- Closes the lower end of a motor cup on a toy quadcopter and stops the motor from being driven out in a hard landing (71 g falling 1 m).
- Datum: the cup's lower face, 9.2 mm across; the cup widens to 9.6 mm at its lugs. The motor, 7 mm in diameter, stands 5.4 mm out below it.
- The cup has three outside lugs, 1.3 mm wide, at 90, 180 and 270 degrees from the strut that carries the leads. Their tips are at 5.6 mm radius, 4.9 mm above the datum, and their upper faces slope at 55 degrees to the axis.
- The strut that carries the leads ends flush with the datum, 6.4 mm from the motor's axis and about 3.7 mm wide there. Its channel for the leads is 1.8 mm wide and open underneath. Two slim struts, 1.4 mm wide, leave the cup at 120 and 240 degrees from it, from 4.8 mm above the datum upward.
- Two leads, 0.8 mm each, leave the motor's rear face and turn outward into that strut. They are already connected to the motor when this part goes on.
- The floor lies 7.7 mm below the datum at the lowest motor.
- A propeller is later pressed onto the shaft from above, so the motor's rear must be reachable with a support.
- It comes off by hand for a motor change.
- Four per aircraft, 400,000 a year, in moulds without side-moving pieces.

With 400,000 a year and a part that must spring, I choose injection-moulded ABS and let the cap snap on without any screw.

Three loops reach up outside the cup and hook over its lugs with a 0.7 mm bite. They also fix the angle, so the lead opening always faces its strut. The slot inside each loop runs out through the bottom of the cap, so a tongue of the mould forms the hook from below and no slide is needed.

The bore is 7.15 mm, an easy fit on the can. The floor is 1 mm thick and lies 0.2 mm below the motor, so it carries nothing in flight and catches the can in a landing. The cap ends 6.6 mm below the cup, 1.1 mm off the floor at the lowest motor.

A 5.4 mm hole in the floor lets a support back up the motor while the propeller is pressed on. One side is slit from bore to edge, so the leads are laid in sideways and needn't be threaded. Four windows show the can.

The part in build123d (millimetres):

```python
"""Cup cap. The cup's floor, which stops the motor in a landing. It is slit along x, where the leads are laid in from the side, and it pulls off for a change of motor. z = 0 is the propeller's plane, 19.3 mm above the cup's lower face; x points from the motor's axis along the strut that carries the leads."""

import math
from build123d import *

DRAFT = 1.0  # degrees
PLAY = 0.1  # between mouldings that slip together
MOTOR_D = 7
MOTOR_L = 20
MOTOR_TOP = -4.7
MOTOR_WIRE = 0.8
CAP_BORE = MOTOR_D + 0.15
CUP_WAIST = -14.4
CUP_END = -19.3
CAP_END = -25.9
CUP_R = 4.8
CUP_END_R = 4.6
WINDOW_W = 2.2
CAP_SILL = -23.8
CAP_FLOOR = MOTOR_TOP - MOTOR_L - 2 * PLAY
CAP_HOLE = 5.4
LUG_ANGLES, LUG_W, LUG_BITE = (90, 180, 270), 1.3, 0.7  # the cap's three loops snap over lugs on the cup, which also clock it
LUG_HOLD = 55
LOOP_R, LOOP_T, LOOP_LEG, LOOP_TOP, LOOP_ROOT = CUP_R + 0.08, 1.1, 1.1, -13, -23
DEEP_STRUT = [(4, -11.2), (28.5, -5.0), (30, -3.0), (31, -3.0), (31, -8), (6.6, -15.7), (6.4, CUP_END), (4, CUP_END)]
DEEP_W = 4
CHANNEL_W = 2 * MOTOR_WIRE + 0.2


def inset(points, by):
    """A closed outline moved inward, with mitred corners."""
    turn = math.copysign(1, sum(a[0] * b[1] - b[0] * a[1] for a, b in zip(points, points[1:] + points[:1])))
    moved = []
    for a, b, c in zip(points[-1:] + points[:-1], points, points[1:] + points[:1]):
        m, n = (Vector(p[1] - q[1], q[0] - p[0]).normalized() * turn for p, q in ((a, b), (b, c)))
        p = Vector(b) + (m + n) * (by / (1 + m.dot(n)))
        moved.append((p.X, p.Y))
    return moved


def lean(height, draft=DRAFT):
    return abs(height) * math.tan(math.radians(draft))


def oblong(x0, x1, y0, y1):
    return [(x0, y0), (x1, y0), (x1, y1), (x0, y1)]


def outline(points, rounds=None):
    """A polygon that faces up, whichever way round its corners run; rounds gives some corners a radius, by their number."""
    backward = sum(a[0] * b[1] - b[0] * a[1] for a, b in zip(points, points[1:] + points[:1])) < 0
    face = Face(Wire.make_polygon(points[::-1] if backward else points))
    for k, radius in (rounds or {}).items():
        face = face.fillet_2d(radius, [face.vertices().sort_by_distance(Vector(points[k]))[0]])
    return face


def drafted(points, z0, z1, draft=DRAFT):
    """An outline drawn from z0 to z1, narrowing by the draft as it goes."""
    ends = [(points, z0), (inset(points, lean(z1 - z0, draft)), z1)]
    return Solid.make_loft([Wire.make_polygon([(x, y, z) for x, y in ring]) for ring, z in ends], ruled=True)


def across(points, half=120, rounds=None):
    """An outline in x and z, drawn out to both sides."""
    return Solid.extrude(Plane.XZ.offset(half) * outline(points, rounds), (0, 2 * half, 0))


def pin(x, y, z0, z1, d, draft=0.6):
    """A round boss, peg or core pin of diameter d at z0 that narrows toward z1."""
    plane = Plane((x, y, z0), x_dir=(1, 0, 0), z_dir=(0, 0, math.copysign(1, z1 - z0)))
    if not draft:
        return Solid.make_cylinder(d / 2, abs(z1 - z0), plane)
    return Solid.make_cone(d / 2, d / 2 - math.copysign(lean(z1 - z0, draft), draft), abs(z1 - z0), plane)


def strut(profile, width, draft):
    """A strut along x whose sides lean by the draft, inward toward its underside if it is positive."""
    with BuildPart() as part:
        add(across(profile, width))
        top, bottom = max(z for _, z in profile) + 0.1, min(z for _, z in profile) - 0.1
        add(drafted(oblong(0, 40, -width / 2, width / 2), *((top, bottom) if draft > 0 else (bottom, top)), abs(draft)), mode=Mode.INTERSECT)
    return part.part


def cup_windows(sill, top, inner):
    half, flare = WINDOW_W / 2, lean(top - sill)
    with BuildPart() as windows:
        with BuildSketch(Plane.YZ.offset(inner)):
            add(outline([(-half, sill), (half, sill), (half + flare, top), (-half - flare, top)], {0: 0.7, 1: 0.7}))
        extrude(amount=5.5 - inner)
    return [Rot(0, 0, 45 + 90 * k) * windows.part for k in range(4)]


def cap_windows():
    return cup_windows(CAP_SILL, CUP_END + 0.5, MOTOR_D / 2 - 0.3)


def cap_slots():
    """Between the legs of each loop, up to its bar, which lies on the lug's upper slope."""
    slope, half = 1 / math.tan(math.radians(LUG_HOLD)), LUG_W / 2 + PLAY
    under = [(r, CUP_WAIST + 0.03 + (LOOP_R + LUG_BITE - r) * slope) for r in (LOOP_R - 0.1, LOOP_R + LUG_BITE)]
    slot = [(CUP_END_R - 0.1, CAP_END), (CUP_END_R - 0.02, CUP_END), *under, (7, under[1][1]), (7, CAP_END)]
    return [Rot(0, 0, angle) * (across(slot, 2) & drafted(oblong(0, 8, -half, half), LOOP_TOP, CAP_END, -0.6)) for angle in LUG_ANGLES]


out, half = LOOP_R + LOOP_T, LUG_W / 2 + PLAY + LOOP_LEG
loop = [(4, CUP_END), (LOOP_R - 0.05, CUP_END), (LOOP_R, LOOP_TOP - 0.4), (LOOP_R + 0.3, LOOP_TOP), (out - 0.3, LOOP_TOP), (out - 0.05, LOOP_TOP - 0.4), (out + 0.02, CUP_END - 0.5), (4, LOOP_ROOT)]
with BuildPart() as cap:
    add(pin(0, 0, CUP_END, CAP_END, 2 * CUP_END_R, DRAFT))
    fillet(cap.edges().filter_by(GeomType.CIRCLE).sort_by(Axis.Z)[0], 0.7)
    add(strut([(4, CUP_END), (DEEP_STRUT[-2][0], CUP_END), (5.9, CAP_END + 2), (4, CAP_END + 0.6)], DEEP_W - 0.1, 0.6))
    add([Rot(0, 0, angle) * (across(loop, 3) & drafted(oblong(0, 8, -half, half), LOOP_TOP + 0.1, LOOP_ROOT, -0.6)) for angle in LUG_ANGLES])
    add(cap_slots(), mode=Mode.SUBTRACT)
    with BuildSketch(Plane.XZ):
        r, hole = CAP_BORE / 2, CAP_HOLE / 2
        add(outline([(0, CAP_END), (hole, CAP_END), (hole, CAP_FLOOR), (r - 0.02, CAP_FLOOR), (r + 0.04, CUP_END - 0.3), (r + 0.2, CUP_END), (0, CUP_END)]))
    revolve(axis=Axis.Z, mode=Mode.SUBTRACT)
    add(cap_windows(), mode=Mode.SUBTRACT)
    add(drafted(oblong(0, 10, -CHANNEL_W / 2 - 0.05, CHANNEL_W / 2 + 0.05), CAP_END - 1, CUP_END + 1, 0.6), mode=Mode.SUBTRACT)

result = cap.part
```
